Design the rotating core of a robot's shoulder. It takes torque from a gearmotor and carries the arm in a ball bearing, so that the arm does not hang on the gearbox alone.

Datum: the motor's mounting face; z outward along the shaft.

- Shaft: 6 mm, ending at z = 15.5. Its flat starts at z = 3.5 and lies 2.5 mm from the axis.
- The wall that carries the motor reaches to z = 5.
- A 6 mm key hole in the housing points at the flat, at z = 11.
- Bearing 20 × 32 × 7, from z = 31 to 38. Its inner ring must be held both ways.
- The housing leaves a free diameter of 29.5 or more around the hub. A cover with a 29.5 hole lies in front of the bearing, up to z = 40.2.
- The arm's adapter seats at z = 43.5, centred on an 8.3 hole, with four M3 screws on a 14 mm circle that enter 6 mm.
- Torque 2.5 N m peak; arm 0.28 kg.
- Twenty a year.

Shaft bore, bearing seat and arm centring must share one axis, so the hub is turned from 6061-T6 bar, then drilled and tapped in a jig.

The journal is 20.01 mm, a light press in the bearing. A 23.5 mm flange holds the inner ring from outside, and a snap ring in a 1.3 mm groove at z = 31 holds it from inside. The flange passes the cover's hole with 3 mm to spare all round and ends at the adapter's seat. An 8 mm stub, 3 mm high, centres the adapter.

The nose is 16 mm in diameter and starts at z = 5.5, so 10 mm of shaft sit in its bore. An M4 set screw at z = 11 bears on the flat. By ISO 4026 its tip is 2.5 mm across. The edge gives a lever of 1.25 mm, so without friction peak torque loads it with 2.5 / 0.00125 = 2.0 kN. Over the 4.5 mm of engaged thread that is about 35 MPa in shear, which the aluminium carries.

CAD program (CadQuery, mm):

```python
"""Shoulder hub. Carries the arm in the 6804 bearing and grips the motor's shaft."""

import cadquery as cq

LEAD = 0.5
SHAFT_D = 6
BEARING, GROOVE = (20, 32, 7), (19.2, 1.3)
FLANGE_D, BOLT_CIRCLE = 23.5, 14
JOURNAL_Z, SHOULDER_Z, FACE_Z = 27, 38, 43.5
HUB_Z, HUB_NOSE_D, HUB_BORE_L, HUB_PILOT, HUB_THREAD, SET_SCREW_Z = 5.5, 16, 12, (8, 3), 9, 11
JOURNAL_PRESS = 0.01
FAR = 200                                     # well outside the hub


def joint_hub_outline():
    """Corners (diameter, z) from the nose to the pilot, without the clip's groove."""
    journal, (pilot_d, pilot_h) = BEARING[0] + JOURNAL_PRESS, HUB_PILOT
    return [(HUB_NOSE_D - 2 * LEAD, HUB_Z), (HUB_NOSE_D, HUB_Z + LEAD), (HUB_NOSE_D, JOURNAL_Z), (journal - 2 * LEAD, JOURNAL_Z), (journal, JOURNAL_Z + LEAD),
            (journal, SHOULDER_Z), (FLANGE_D, SHOULDER_Z), (FLANGE_D, FACE_Z), (pilot_d, FACE_Z),
            (pilot_d, FACE_Z + pilot_h - LEAD), (pilot_d - 2 * LEAD, FACE_Z + pilot_h)]


outline, (groove_d, groove_w) = joint_hub_outline(), GROOVE
clip_face = SHOULDER_Z - BEARING[2]

hub = (
    cq.Workplane("XZ")
    .polyline([(0, HUB_Z), *[(d / 2, z) for d, z in outline], (0, outline[-1][1])])
    .close()
    .revolve(360, (0, 0, 0), (0, 1, 0))
)

clip_groove = cq.Workplane("XY", origin=(0, 0, clip_face - groove_w)).circle(FAR).circle(groove_d / 2).extrude(groove_w)
hub = hub.cut(clip_groove)

nose = cq.Workplane("XY", origin=(0, 0, HUB_Z))
hub = hub.cut(nose.circle(SHAFT_D / 2).extrude(HUB_BORE_L))
hub = hub.cut(nose.circle((SHAFT_D - 0.2) / 2).extrude(HUB_BORE_L + 1))
hub = hub.faces("<Z").edges(cq.selectors.RadiusNthSelector(0)).chamfer(LEAD)

set_screw = cq.Workplane("XZ", origin=(0, 0, SET_SCREW_Z)).circle(4 / 2).extrude(HUB_NOSE_D)
hub = hub.cut(set_screw)

hub_screws = cq.Workplane("XY", origin=(0, 0, FACE_Z)).polarArray(BOLT_CIRCLE / 2, 0, 360, 4)
hub = hub.cut(hub_screws.circle(3 / 2).extrude(-HUB_THREAD))
hub = hub.cut(hub_screws.circle(2.5 / 2).extrude(-HUB_THREAD - 1.5))

result = hub
```
